Design the front half of a robot's forearm, 876 mm long between its faces. Its rear end meets a 210.2 mm bore with twelve M12 threads on a 284 mm circle; on the same circle, at the left and midway between two threads, a 10 mm dowel stands out by 12 mm. Its front end carries the wrist's roll reducer, whose 206 mm body enters by 80 mm and whose case has twelve M12 threads on a 256 mm circle; the reducer's input gear sits on a 60 mm shaft that comes through the forearm, so the two must run true. The shaft needs a 60 × 95 × 18 mm bearing, from 707 mm on, and a 60 × 90 × 8 mm seal behind it, since the reducer's grease fills the space ahead. Two hose guides stand on top, 142 and 677 mm from the rear. The front face bends with 4.8 kN m at rest and 7.9 in hard moves. Yearly need: 300.

The reducer end sets the accuracy. Its bore is 206.04 mm, a close fit on the reducer's body, and the shaft's bearing seat lies in a cross wall close behind, so gear and shaft share one axis. The same wall holds the seal and closes a grease chamber; a threaded port on top, M18, fills it.

The rest is a light beam. A356 aluminium, sand-cast lying round one core, keeps the weight at the arm's far end down. The radius falls from 130 to 116 mm, with a wall of 12 to 13 mm. Near the rear, where about 9.7 kN m act at rest, the stress is 17 MPa.

Both flanges are 26 mm thick and are faced on their backs, because all bolts go in from the tube's side, on hardened washers. The rear spigot is 209.96 mm across. Two bosses on top are tapped M12 for the hose guides.

The part in CadQuery (millimetres):

```python
"""Forearm tube. x runs forward from the elbow's axis, so the rear face lies at x = 888 and the front face at 1764; z is up, and the tube's own axis lies at z = 250."""

import math
import cadquery as cq

FOREARM_Z = 250
STOCK, LEAD_IN = 4, 1
SLIP = 0.04
CLEAR = {12: 13.5}
TAPER_M = 18
WASHER_D = 24
SEAT_GRIP = 0.015  # a pressed ring's grip (M6), above 50 mm
B6012_D, B6012_W = 95, 18
SEAL_D = 90
CLIP_GROOVE, CLIP_T = 98.5, 3
CLIP_PLAY = 0.15
GEAR_BODY, GEAR_TAIL, GEAR_RIM_R, GEAR_RIM_N = 206, 80, 128, 12  # the wrist's roll reducer
SPIGOT_H = 6
JOINT_X, BAND_X = 888, 1764
ROLL_TAIL_X = BAND_X - GEAR_TAIL
FRONT_WALL_X = ROLL_TAIL_X - 64
WALL_POCKET = 25
JOINT_BOLT_R = 142
JOINT_PILOT = 210
FOREARM_FLANGE = 26

pilot_r = (JOINT_PILOT - SLIP) / 2
TUBE_SKIN = [(JOINT_X - SPIGOT_H, 0), (JOINT_X - SPIGOT_H, pilot_r - LEAD_IN), (JOINT_X - SPIGOT_H + LEAD_IN, pilot_r), (JOINT_X, pilot_r),
             (JOINT_X, 156), (JOINT_X + 28, 156), (JOINT_X + 40, 130, 10), (BAND_X - 40, 116, 10), (BAND_X - 28, 141), (BAND_X, 141), (BAND_X, 0)]
TUBE_ROOM = [(JOINT_X - 20, 0), (JOINT_X - 20, 94), (JOINT_X + 30, 94), (JOINT_X + 76, 117, 30), (FRONT_WALL_X - 38, 106, 10), (FRONT_WALL_X - 35, 42), (FRONT_WALL_X + STOCK, 42),
             (FRONT_WALL_X + 6, 105, 8), (ROLL_TAIL_X - 4, 105), (ROLL_TAIL_X + 8, 99), (BAND_X + 80, 99), (BAND_X + 80, 0)]
HOLDER_SEATS = [(1030, 134), (1565, 124)]
TUBE_PORT = (ROLL_TAIL_X - 32, 121)


def spun(corners):
    """The half section with corners (x, r) or (x, r, radius), revolved about the tube's axis."""
    profile = cq.Sketch().polygon([c[:2] for c in (*corners, corners[0])])
    for x, r, radius in [c for c in corners if len(c) == 3]:
        profile = profile.reset().vertices(cq.selectors.NearestToPointSelector((x, r, 0))).fillet(radius)
    return cq.Workplane("XZ", origin=(0, 0, FOREARM_Z)).placeSketch(profile.reset()).revolve(360, (0, 0, 0), (1, 0, 0))


def along(x):
    """A plane across the forearm's axis."""
    return cq.Workplane("YZ", origin=(x, 0, FOREARM_Z))


def stud_hole(x, r, d, depth):
    return cq.Workplane("XY", origin=(x, 0, FOREARM_Z + r)).circle(d / 2).extrude(-depth)


# The tube with its bosses, then its room
tube = spun(TUBE_SKIN)
for x, r in (*HOLDER_SEATS, TUBE_PORT):
    tube = tube.union(cq.Workplane(obj=cq.Solid.makeCone(74, 20, 30, cq.Vector(x, 0, FOREARM_Z + r - 30))))
tube = tube.cut(spun(TUBE_ROOM))

# Joint flange
tube = tube.cut(along(JOINT_X + FOREARM_FLANGE).circle(160).circle((2 * JOINT_BOLT_R - WASHER_D - 1) / 2).extrude(16))
tube = tube.cut(along(JOINT_X).polarArray(JOINT_BOLT_R, 15, 360, 12).circle(CLEAR[12] / 2).extrude(FOREARM_FLANGE + 1))

# Reamed dowel hole
core = (10 - 0.3) / 2
dowel = (
    cq.Workplane("XY", origin=(JOINT_X, JOINT_BOLT_R, FOREARM_Z))
    .polyline([(0, 0), (0, 5), (14, 5), (14, core), (16, core), (16 + core * math.tan(math.radians(31)), 0)])
    .close()
    .revolve(360, (0, 0, 0), (1, 0, 0))
)
tube = tube.cut(dowel)

# Reducer's bore and flange
body_r = (GEAR_BODY + SLIP) / 2  # close, as it centres the reducer on the shaft's sun gear
bore_x = BAND_X - GEAR_TAIL - 2
tube = tube.cut(spun([(bore_x, 0), (bore_x, body_r), (BAND_X - LEAD_IN, body_r), (BAND_X, body_r + LEAD_IN), (BAND_X, 0)]))
tube = tube.cut(along(BAND_X - FOREARM_FLANGE).circle(145).circle((2 * GEAR_RIM_R - WASHER_D - 1) / 2).extrude(-16))
tube = tube.cut(along(BAND_X).polarArray(GEAR_RIM_R, 15, 360, GEAR_RIM_N).circle(CLEAR[12] / 2).extrude(-FOREARM_FLANGE - 1))

# Front wall: seal bore, bearing seat, circlip groove and spot face
seat_r = (B6012_D - SEAT_GRIP) / 2
pocket_x = FRONT_WALL_X - WALL_POCKET
groove_x = pocket_x + B6012_W
groove_end = groove_x + CLIP_T + CLIP_PLAY
tube = tube.cut(spun([
    (pocket_x - 12, 0), (pocket_x - 12, SEAL_D / 2), (pocket_x - LEAD_IN, SEAL_D / 2), (pocket_x, SEAL_D / 2 + LEAD_IN),
    (pocket_x, seat_r), (groove_x, seat_r), (groove_x, CLIP_GROOVE / 2), (groove_end, CLIP_GROOVE / 2), (groove_end, seat_r),
    (FRONT_WALL_X - LEAD_IN, seat_r), (FRONT_WALL_X, seat_r + LEAD_IN), (FRONT_WALL_X, 65), (FRONT_WALL_X + 8, 65), (FRONT_WALL_X + 8, 0),
]))

# Tapped holes in the bosses
for x, r in HOLDER_SEATS:
    tube = tube.cut(stud_hole(x, r, 12, 22))
tube = tube.cut(stud_hole(*TUBE_PORT, TAPER_M, 20))

result = tube
```
